- Job: holds one folding rotor blade on a small motor's bell and is the pin that the blade swings on.
- Datum: top face of the bell's post, 4.2 mm across.
- Below it: a hole tapped M2 x 0.4. Its first 0.5 mm is opened to 2.2 mm, and it ends 2.6 mm down. Fixed coils lie 2.9 mm down.
- Above it: the blade's hub, with a 3.0 mm bore through 2.5 mm, then a recess 4.6 mm across up to 3.7 mm.
- When the craft is folded, another arm passes 4.2 mm above the datum.
- The blade must swing freely with the screw tight.
- Loads at 7,500 rpm: about 25 N outward from a 1 g blade, and 0.43 N lift.
- Users replace blades with a small key.
- 800,000 a year.

A plain screw would clamp the blade, so this one has a shoulder that seats on the post. The shoulder is 2.7 mm long for a 2.5 mm hub floor, which leaves 0.2 mm of end play. At 2.8 mm diameter it has 0.1 mm play a side.

The thread reaches 2.5 mm down, just short of the hole's end and 0.4 mm above the coils. A short neck under the shoulder ends the thread, so the shoulder can seat flat. If the seat carried none of the 25 N, a lever of 1.75 mm to the first full thread would put about 130 MPa on its 1.5 mm core. This is modest for headed steel.

The head is 4.2 mm across and 1 mm high. It holds the blade down and ends flush with the hub. A 1.5 mm hexagon socket, 1.2 mm deep, takes the key.

At 800,000 a year, heading from wire and rolling the thread wastes almost no steel. Nickel plating keeps off rust.

CAD program (build123d, mm):

```python
"""Blade screw. Its shoulder seats on the bell and leaves the blade free."""

import math
from build123d import *

PIVOT_THREAD = 2
PIVOT_PITCH = 0.4
PIN_HEAD_D, PIN_HEAD_H, PIN_SHOULDER_D, PIN_SHOULDER_H, PIN_THREAD_L = 4.2, 1, 2.8, 2.7, 2.5
PIN_KEY, PIN_KEY_DEPTH = 1.5, 1.2


def tan(degrees):
    return math.tan(math.radians(degrees))


def cone(at, d, z0, z1, lean=0):
    """Diameter d at z0, narrowing toward z1 by the draft angle."""
    foot, high = Plane((at[0], at[1], z0), z_dir=(0, 0, math.copysign(1, z1 - z0))), abs(z1 - z0)
    return Solid.make_cone(d / 2, d / 2 - high * tan(lean), high, foot) if lean else Solid.make_cylinder(d / 2, high, foot)


with BuildPart() as screw:
    add(cone((0, 0), PIN_HEAD_D, PIN_SHOULDER_H, PIN_SHOULDER_H + PIN_HEAD_H))
    fillet(screw.edges().group_by(Axis.Z)[-1], 0.4)
    add(cone((0, 0), PIN_SHOULDER_D, 0, PIN_SHOULDER_H))
    add(cone((0, 0), PIVOT_THREAD, -PIN_THREAD_L, 0))
    chamfer(screw.edges().group_by(Axis.Z)[0], 0.2)
    add(cone((0, 0), PIVOT_THREAD, -PIVOT_PITCH, 0) - cone((0, 0), PIVOT_THREAD - 0.65 * PIVOT_PITCH, -PIVOT_PITCH, 0), mode=Mode.SUBTRACT)  # the thread's run-out
    with BuildSketch(Plane.XY.offset(PIN_SHOULDER_H + PIN_HEAD_H)):
        RegularPolygon(PIN_KEY / 2, 6, major_radius=False)
    extrude(amount=-PIN_KEY_DEPTH, mode=Mode.SUBTRACT)

result = screw.part
```
